- Shows a drummer or stagehand which side of a black microphone is the front, at a glance and in poor light.
- It goes on the front of a round brass tube, 45 mm in outside diameter and painted black. The visible tube is 41.5 mm tall.
- Two switch levers come out at the tube's top edge, 55 degrees to either side of the front. Keep the top 10 mm free for fingers.
- The tube's wall is 1.5 mm and has electronics close behind it, so nothing may pass through.
- Hands, sticks and cables rub against it.
- 4,000 a year. We have no press for forming sheet.

Nothing may pierce the tube, so the badge is bonded on. It is curved to an inner radius of 22.55 mm, which leaves 0.05 mm for the adhesive on the 22.5 mm tube. A flat plate of this width would stand more than 1 mm off at its edges.

Red paint on black gives the contrast only in good white light. In dim light, or under blue or green stage lamps, red looks almost as dark as the tube, so a red badge would miss the need to show in poor light. The badge is painted white, which stays far lighter than the tube under a lamp of any colour. The outline is a shield, 14 mm wide and 17.5 mm tall: straight sides for the upper 8 mm, then two arcs of 10 mm radius that meet in a point. The point also shows which way is down. At this width it covers about 36 degrees of the tube, so it reads as one side and not as a band.

The material is brass sheet, 0.61 mm thick, which rolls easily and stands little proud for cables to catch. It is laser-cut, rolled and painted, so it needs no press tool.

The part in FreeCAD (millimetres):

```python
"""Badge, painted white to show on the black tube in poor light."""

import math

import FreeCAD as App
import Part
from FreeCAD import Vector

BODY_D = 45
BADGE_W = 14
BADGE_H = 17.5
BADGE_T = 0.61
BADGE_SIDE = 8
BADGE_ARC = 10
FIT = 0.1
BADGE_R = BODY_D / 2 + FIT / 2


def make_ring(d, hole, t):
    # centred on z = 0, so that the tip of the shield is well inside
    base = Vector(0, 0, -t / 2)
    ring = Part.makeCylinder(d / 2, t, base).cut(Part.makeCylinder(hole / 2, t, base))
    # seam to the back, away from the badge
    return ring.rotated(Vector(0, 0, 0), Vector(0, 0, 1), 180)


def shield():
    w = BADGE_W / 2
    h = BADGE_H - BADGE_SIDE
    chord = math.hypot(w, h)
    sag = BADGE_ARC - math.sqrt(BADGE_ARC**2 - (chord / 2) ** 2)
    # middle of the right arc, bulging outwards
    mid_y = w / 2 + sag * h / chord
    mid_z = h / 2 - sag * w / chord

    top_left = Vector(0, -w, BADGE_H)
    top_right = Vector(0, w, BADGE_H)
    right = Vector(0, w, h)
    tip = Vector(0, 0, 0)
    left = Vector(0, -w, h)
    edges = [
        Part.LineSegment(top_left, top_right).toShape(),
        Part.LineSegment(top_right, right).toShape(),
        Part.Arc(right, Vector(0, mid_y, mid_z), tip).toShape(),
        Part.Arc(tip, Vector(0, -mid_y, mid_z), left).toShape(),
        Part.LineSegment(left, top_left).toShape(),
    ]
    return Part.Face(Part.Wire(edges))


badge = (
    shield()
    .extrude(Vector(BODY_D, 0, 0))
    .common(make_ring(2 * (BADGE_R + BADGE_T), 2 * BADGE_R, BODY_D))
)

result = badge
Part.show(result)
```
